This cross-frame closes the rear end of an aircraft's fuel bay and holds the 1.2 mm aluminium skin to shape. Datum: centreline, and z up from the runway.

- Skin outline here: 985 mm wide at z 1,342, keel at 905, crown at 1,826. The pod narrows toward the tail. From z 1,580 up, the back skin lies 1.36 mm deeper, lapped under the side skins, which end at z 1,600.
- Four 30 mm longeron tubes pass at x ±402, z 1,589 and x ±391, z 1,060, slightly slanted.
- A tank tray, 700 wide with 45 mm upturned sides, passes through the frame with its underside at z 1,323 and ends 11.5 mm behind it. It brings 1.4 kN down at ultimate load.
- The cell's foam pad bears on the front face up to z 1,600. Hoses cross above it, within 200 mm of the centreline.
- A fuel pump and a collector bolt on behind with M8 at x ±30 and ±230, z 1,240.
- A screwdriver must pass at x ±325, z 1,015.
- A refuelling coupling's earth lead ends on the rear face at x -465 (starboard), z 1,270.

Twelve a year.

The frame must bond to a thin skin, and the cut edge of a sheet gives too little area. So it is pressed from 3 mm 6061-T4 with a 30 mm flange all round. T4 temper takes the bend, which has a 7.5 mm inner radius.

The flange points forward. The pod widens that way at the sides and belly, so the flange opens toward its rim there and leaves the die. From z 1,440 to 1,560 the frame draws in by 1.36 mm, to lie under the back skin. Its gap to the side skins grows there from 0.16 to 1.5 mm, and must be filled with thickened epoxy up to z 1,580.

The tray's end lies in a slot with two upright legs. The slot's lower edge carries its floor, and the legs clear its sides by at least 3 mm. Two tall windows run from z 1,370 to 1,725. The web between and beside them backs the foam pad, and the 125 mm above the pad lets the hoses through.

Everything below z 1,190 is open except a rim and the metal round the longerons, so looms and fuel lines pass freely. The strip above it carries the four 9 mm holes for pump and collector. Two round 36 mm notches in the rim's inner edge clear the screwdriver.

An unearthed coupling can spark during refuelling, so a 4.5 mm hole at x -465, z 1,270 takes an M4 screw for the earth lead, with bare metal under the lead's lug. The epoxy round the frame insulates it from skin and longerons, so the wiring's designer is asked for a second lead, as thick as the first, from the same screw to the point where the aircraft is earthed for refuelling.

The part in build123d (millimetres):

```python
"""Tank frame. x runs to port, y aft from the nose tip, z up from the runway; the web's middle is at y 6050."""

import functools
import math
from bisect import bisect
from build123d import *

BOND, FRAME_BOND = 0.1, 0.16  # bond lines
WATERLINE = 1220
POD_HALF = 550
COWL_HALF, DECK_LINE = 380, 1600  # the side skins lap over the back skin up to the deck line
COVER_END = 2950
SHELL_JOINT = 4780
WAIST = 6680
FIREWALL_Y = 7600
COVER_KNEE = 1800
LEAN = 0.035  # the skin leans away from the lines at which the shells part
POD = (
    (0, 45, 1175, WATERLINE, 1265, 2.05, 2.15),
    (150, 122, 1112, WATERLINE, 1372, 2.05, 2.15),
    (330, 205, 1055, WATERLINE, 1480, 2.05, 2.2),
    (660, 345, 975, WATERLINE, 1660, 2.1, 2.4),
    (1060, 470, 905, WATERLINE, 1850, 2.15, 2.65),
    (1500, 538, 862, WATERLINE, 2000, 2.2, 2.9),
    (COVER_KNEE, POD_HALF, 852, WATERLINE, 2055, 2.2, 3),
    (2200, POD_HALF, 850, WATERLINE, 2080, 2.2, 3),
    (COVER_END, POD_HALF, 850, WATERLINE, 1965, 2.25, 3),
    (3800, POD_HALF, 850, WATERLINE, 1815, 2.5, 3),
    (SHELL_JOINT, POD_HALF, 850, WATERLINE, 1800, 2.5, 3),
    (5700, 520, 860, 1280, 1815, 2.5, 3.2),
    (6500, 450, 1010, 1440, 1845, 2.6, 3.1),
    (FIREWALL_Y, COWL_HALF, 1270, 1590, 1890, 3.4, 3),
)
POD_WALL = 4.7
SKIN_T = 1.2
SKIN_LAP = 20
LAP_FACE = SKIN_T + FRAME_BOND
SPAR_Y = 5350
TAIL_Y = 7590
CAP_W = 41
WEB = 3
SPAR_FACE = CAP_W / 2 + WEB
TAIL_SPAR_AT = -280
TAIL_SPAR_W = 50
GEAR_Y = 5680
LEG_SLOPE = 31
FOOT_X = 1534
FOOT_Z = 230
CLAMP_W = 90
CLAMP_BOLT = 50
CLAMPS = (1440, 1690)
PINCH_BOLTS = [(-CLAMP_BOLT, CLAMPS[0]), (-CLAMP_BOLT, CLAMPS[1]), (0, CLAMPS[1])]  # clamp bolts of the main landing gear: places across and along its leg
STEER_Y = 1850
STEER_REACH = 40
FLANGED = {"avionics": -30, "joint": 55, "spar": -40, "tank": -30, "waist": -55, "tail": -35}  # pressed frames, and how far their flanges reach aft
FRAME_BEND = 2.5  # inner radius, in thicknesses
FRAMES = {"nose": (420, 3), "bay": (1100, 3), "steering": (STEER_Y - STEER_REACH - 4, 8), "floor": (2390, 3), "hump": (COVER_END, 4),
          "avionics": (3850, 2), "joint": (SHELL_JOINT - 28.5, 3), "cradle": (5040, 3), "spar": (SPAR_Y - SPAR_FACE - 2.5, 5), "front gear": (GEAR_Y - CLAMP_W / 2 - 2.5, 5),
          "rear gear": (GEAR_Y + CLAMP_W / 2 + 2.5, 5), "tank": (6050, 3), "waist": (WAIST + 30, 2),
          "tail": (TAIL_Y + TAIL_SPAR_AT - TAIL_SPAR_W / 2 - 2.5, 5), "engine": (FIREWALL_Y - 4, 8)}
FRAME_DEPTH, LONGERON_D = 60, 30
SHOE_T = 10
SPLICE_Y = 5850
STEERING_BACK, HUMP_FRONT, HUMP_BACK, ENGINE_FRONT = (FRAMES[name][0] + s * FRAMES[name][1] / 2 for name, s in (("steering", 1), ("hump", -1), ("hump", 1), ("engine", -1)))
LONGERONS = {"Upper": (Vector(425, HUMP_BACK + SHOE_T, 1560), Vector(425, SPLICE_Y, 1560), Vector(230, ENGINE_FRONT - SHOE_T, 1815)),
             "Lower": (Vector(410, STEERING_BACK + SHOE_T, 1010), Vector(410, SPLICE_Y, 1010), Vector(250, ENGINE_FRONT - SHOE_T, 1440))}
TANK_W = 700
TANK_H = 360
TANK_Z = 1510
TANK_MAT = 6
TANK_TRAY_T = 1.2
TANK_FLANGE = 45
TANK_BED = TANK_Z - TANK_H / 2 - TANK_MAT - TANK_TRAY_T
FUEL_UNITS = {"Fuel pump": (-130, 100, 80), "Fuel collector": (130, 130, 130)}  # x, depth, height
FUEL_UNIT_Z = 1240
FUEL_UNIT_EAR = 100
FUEL_SCREWS = [(x + s * FUEL_UNIT_EAR, FUEL_UNIT_Z) for x, _, _ in FUEL_UNITS.values() for s in (1, -1)]
Y = Vector(0, 1, 0)
CUT, KEEP = Mode.SUBTRACT, Mode.INTERSECT


def row_at(rows, y):
    """The row at y, on curves that pass through the given rows and never overshoot them."""
    rates = [[(v - u) / (b[0] - a[0]) for u, v in zip(a, b)] for a, b in zip(rows, rows[1:])]
    slopes = [rates[0], *([2 * p * q / (p + q) if p * q > 0 else 0 for p, q in zip(a, b)] for a, b in zip(rates, rates[1:])), rates[-1]]
    k = min(max(bisect([r[0] for r in rows], y) - 1, 0), len(rows) - 2)
    h = rows[k + 1][0] - rows[k][0]
    t = (y - rows[k][0]) / h
    return [(1 + 2 * t) * (1 - t) ** 2 * a + t * (1 - t) ** 2 * h * p + t * t * (3 - 2 * t) * b + t * t * (t - 1) * h * q
            for a, b, p, q in zip(rows[k], rows[k + 1], slopes[k], slopes[k + 1])]


@functools.cache
def hull_spot(rows, y, angle):
    """A point of the outer skin. angle: 0 on the port side, 90 at the crown."""
    _, half, keel, mid, crown, above, below = row_at(rows, y)
    c, s = math.cos(math.radians(angle)), math.sin(math.radians(angle))
    high, n, waist, vee = (crown - mid, above, LEAN, 0) if s > 0 else (mid - keel, below, LEAN / 2, LEAN)
    r = (abs(c) ** n + abs(s) ** n) ** (-1 / n)
    return Vector(half * r * c * (1 - waist * r * abs(s)), y, mid + high * r * s * (1 - vee * r * abs(c)))


def hull_normal(rows, y, angle):
    along = hull_spot(rows, y + 1, angle) - hull_spot(rows, y - 1, angle)
    around = hull_spot(rows, y, angle + 0.01) - hull_spot(rows, y, angle - 0.01)
    return along.cross(around).normalized()


def hull_point(rows, y, angle, depth=0):
    """The point of the section at y that lies depth under the outer skin."""
    n = hull_normal(rows, y, angle)
    return hull_spot(rows, y, angle) - Vector(n.X, 0, n.Z) * (depth / (n.X ** 2 + n.Z ** 2))


def spaced(first, last, count):
    return [first + (last - first) * k / (count - 1) for k in range(count)]


def spot(place, *point):
    return (place * Pos(*point)).position


LEG_AT = Pos(FOOT_X, GEAR_Y, FOOT_Z) * Rot(0, LEG_SLOPE - 90, 0) * Rot(0, 0, 90)  # z up the leg, x aft


def wall_at(y):
    return POD_WALL if y < COVER_END else SKIN_T


def deck_dip(z):
    """How far the frame falls in at that height, to make room for the back skin under the side skins' laps."""
    share = min(max((z - DECK_LINE + 2 * SKIN_LAP) / 120 + 1, 0), 1)
    return LAP_FACE * share ** 2 * (3 - 2 * share)


def frame_point(y, angle, depth):
    return hull_point(POD, y, angle, depth + deck_dip(hull_spot(POD, y, angle).Z))


def facing_up(face):
    return face if face.normal_at().Z > 0 else -face


def discs(d, centres, mode=Mode.ADD):
    with Locations(*centres):
        Circle(d / 2, mode=mode)


def holes(d, centres):
    discs(d, centres, CUT)


def pane(x0, x1, y0, y1, radius=0, mode=Mode.ADD):
    with Locations(((x0 + x1) / 2, (y0 + y1) / 2)):
        if radius:
            RectangleRounded(abs(x1 - x0), y1 - y0, radius, mode=mode)
        else:
            Rectangle(abs(x1 - x0), y1 - y0, mode=mode)


def pan(section, floor, radius, rim):
    """The solid form of a pressing: a floor, a bend and a straight flange. section gives its outline at a height."""
    bend = [section(radius - (radius - floor) * math.cos(math.radians(turn))) for turn in spaced(0, 90, 5)]
    sides = [f for part in (Solid.make_loft(bend), Solid.make_loft([bend[-1], section(rim)], ruled=True))
             for f in part.faces().sort_by(Axis((0, 0, 0), Face(bend[0]).normal_at()))[1:-1]]
    return Solid(Shell([Face(bend[0]), *sides, Face(section(rim))]))


def ring(rows, y, depth, thickness=0):
    """The section that lies depth under the skin at both faces of a frame."""
    def point(at, angle):
        return frame_point(at, angle, depth) if rows is POD and y > COVER_END else hull_point(rows, at, angle, depth)
    pairs = [[point(y + s * thickness / 2, 3 * k + 0.001) for s in (-1, 1)] for k in range(120)]
    points = [(p.X, p.Z) for p in (min(pair, key=lambda p: (p - Y * p.Y).dot(hull_normal(rows, y, 3 * k))) for k, pair in enumerate(pairs))] * 2
    return facing_up(Face(Wire([Edge.make_spline(points[k:k + 31]) for k in range(0, 120, 30)])))


def longeron_holes(y):
    """Where the longerons cross the station y, each with its drift in x and z for a unit of y."""
    runs = [(a, (b - a) / (b - a).Y) for line in LONGERONS.values() for a, b in zip(line, line[1:]) if a.Y < y < b.Y]
    return {(s * (a.X + way.X * (y - a.Y)), a.Z + way.Z * (y - a.Y)): Vector(s * way.X, way.Z) for a, way in runs for s in (1, -1)}


def frame_web(name, *spans, wall=0):
    """A frame's outline with its longeron holes, and a window between each pair of heights."""
    y, thickness = FRAMES[name]
    add(ring(POD, y, (wall or wall_at(y)) + FRAME_BOND, thickness))
    tubes = longeron_holes(y)
    for low, high in spans:
        with BuildSketch() as window:
            add(ring(POD, y, FRAME_DEPTH))
            pane(-POD_HALF, POD_HALF, low, high, mode=KEEP)
            for x, z in tubes:
                pane(x - math.copysign(35, x), x * 2, z - 35, z + 35, 30, CUT)
        add(window.faces().sort_by(SortBy.AREA)[-1], mode=CUT)
    for centre, drift in tubes.items():
        with Locations(centre):
            if drift.length:
                slant = LONGERON_D * (math.hypot(1, drift.length) - 1) + thickness * drift.length
                SlotCenterToCenter(slant, LONGERON_D + BOND, rotation=math.degrees(math.atan2(drift.Y, drift.X)), mode=CUT)
            else:
                Circle(LONGERON_D / 2 + BOND, mode=CUT)


def tank_stop():
    """Windows behind and beside the cell's pad, and the slot that the tray's end lies in."""
    pane(-TANK_W / 2, TANK_W / 2, TANK_BED - BOND, TANK_BED + 8, mode=CUT)
    for s in (1, -1):
        pane((TANK_W / 2 - 6) * s, (TANK_W / 2 + 3) * s, TANK_BED - BOND, TANK_BED + TANK_FLANGE + 3, mode=CUT)
        pane(20 * s, 200 * s, TANK_Z - 140, TANK_Z + 215, 40, CUT)
        pane(260 * s, 380 * s, TANK_Z - 110, TANK_Z + 120, 40, CUT)
    side_windows()


def side_windows():
    for s in (1, -1):
        pane(400 * s, 465 * s, 1300, 1480, 32, CUT)


def frame_pan(name, inset, past=0):
    """The solid form of a flanged frame, inset under its outside. The flange follows the skin wherever that opens toward its rim."""
    (y, thickness), flange, way = FRAMES[name], abs(FLANGED[name]), math.copysign(1, FLANGED[name])
    face, radius = y - way * thickness / 2, (FRAME_BEND + 1) * thickness

    def point(angle, high):
        foot, rim = (frame_point(face + way * h, angle, LAP_FACE) for h in (0, flange))
        normal = hull_normal(POD, face, angle)
        out = Vector(normal.X, 0, normal.Z).normalized()
        flare = math.atan(max((rim - foot).dot(out), 0) / flange)
        reach = (high - flange) * math.tan(flare) - inset / math.cos(flare)
        if high < radius - (radius - inset) * math.sin(flare):
            reach = (radius - flange) * math.tan(flare) - radius / math.cos(flare) + math.sqrt(abs((radius - inset) ** 2 - (radius - high) ** 2))
        return Vector(rim.X, face + way * high, rim.Z) + out * reach

    def section(high):
        points = [point(3 * k + 0.001, high) for k in range(120)] * 2
        return Wire([Edge.make_spline(points[k:k + 31], parameters=list(range(31))) for k in range(0, 120, 30)])
    return pan(section, inset, radius, flange + past)


def flanged(name, web):
    """A pressed frame, pierced with the openings of the sketch."""
    y, thickness = FRAMES[name]
    with BuildPart() as frame:
        add(frame_pan(name, 0))
        add(frame_pan(name, thickness, 1), mode=CUT)
        extrude([Plane.XZ.offset(-y) * Face(wire) for wire in web.face().inner_wires()], thickness, both=True, mode=CUT)
    return frame.part


def on_legs(spots):
    """x, z of places across and along both main legs."""
    return [(s * p.X, p.Z) for p in (spot(LEG_AT, 0, *place) for place in spots) for s in (1, -1)]


with BuildSketch() as frame:
    frame_web("tank", (0, 1190))
    tank_stop()
    holes(9, FUEL_SCREWS)
    holes(36, on_legs(PINCH_BOLTS[:1]))  # the screwdriver reaches the landing gear's lower clamp bolts here
    holes(4.5, [(-465, 1270)])  # M4 screw for the refuelling coupling's earth lead

result = flanged("tank", frame)
```
